The swinging link arm of an industrial robot has a round well, 124 mm across, through which its joint screws are tightened. Once that is done the well must be closed against chips and splashes, and opened again only for a major repair. Round the well lies a flat machined seat about 152 mm across, with four M4 threads evenly spaced on a 138 mm circle. The nearest screw head inside lies 15.5 mm below the seat. Nothing loads the closure except a knock or a leaning hand, but it moves with the arm at up to 210°/s. One is fitted per robot, 1,000 a year.

This is a lid with no load, so it should be light, flat and cheap. A disc cut by laser from 2 mm aluminium sheet needs no bending or machining, and it weighs about 90 g where steel would weigh some 270 g on a moving arm.

At 148 mm across it overlaps the well by 12 mm all round and stays inside the 152 mm seat. The four 4.5 mm holes on the 138 mm circle leave 2.75 mm of metal to the edge, which is enough for screws that only hold the lid down. The screw heads lie far enough below for a flat disc, with no dome. The edges are tumbled, then the disc is painted.

Laid dry, the lid would keep out chips but not splashes: its screws are 98 mm apart, and between them thin sheet doesn't lie tight enough on bare metal to stop water. So a 3 mm bead of neutral-cure silicone sealant, which doesn't corrode the metal, is laid on the seat before the lid is screwed down. It runs all the way round and passes each screw hole on the inside, where 4.75 mm of seat is left beside the well. A dab under each screw head closes the holes from above, and thread locker on the screws seals the threads, two of which open into the hollow arm. The bead can be cut through at a major repair, and a new one is laid afterwards.

The part in build123d (millimetres):

```python
"""Arm cover."""

import math
from collections import namedtuple
from build123d import *

CLEARANCE = {3: 3.4, 4: 4.5, 5: 5.5, 6: 6.6, 8: 9, 12: 13.5}
Well = namedtuple("Well", "at d level pcd cover")
A2_WELL = Well((0, 0), 124, 134, 138, 148)
ARM_COVER_THICK = 2


def polar(r, angle, centre=(0, 0)):
    return (centre[0] + r * math.cos(math.radians(angle)), centre[1] + r * math.sin(math.radians(angle)))


def circle(pcd, count, start=None, centre=(0, 0)):
    """Evenly spaced points that straddle the first axis, unless a start is given."""
    return [polar(pcd / 2, (180 / count if start is None else start) + 360 * k / count, centre) for k in range(count)]


def well_screws(well, centre=(0, 0)):
    return circle(well.pcd, 4, centre=centre)


well = A2_WELL

with BuildPart() as cover:  # bedded on a bead of silicone sealant, inside the screws
    with BuildSketch():
        Circle(well.cover / 2)
        with Locations(*well_screws(well)):
            Circle(CLEARANCE[4] / 2, mode=Mode.SUBTRACT)
    extrude(amount=ARM_COVER_THICK)

result = cover.part
```
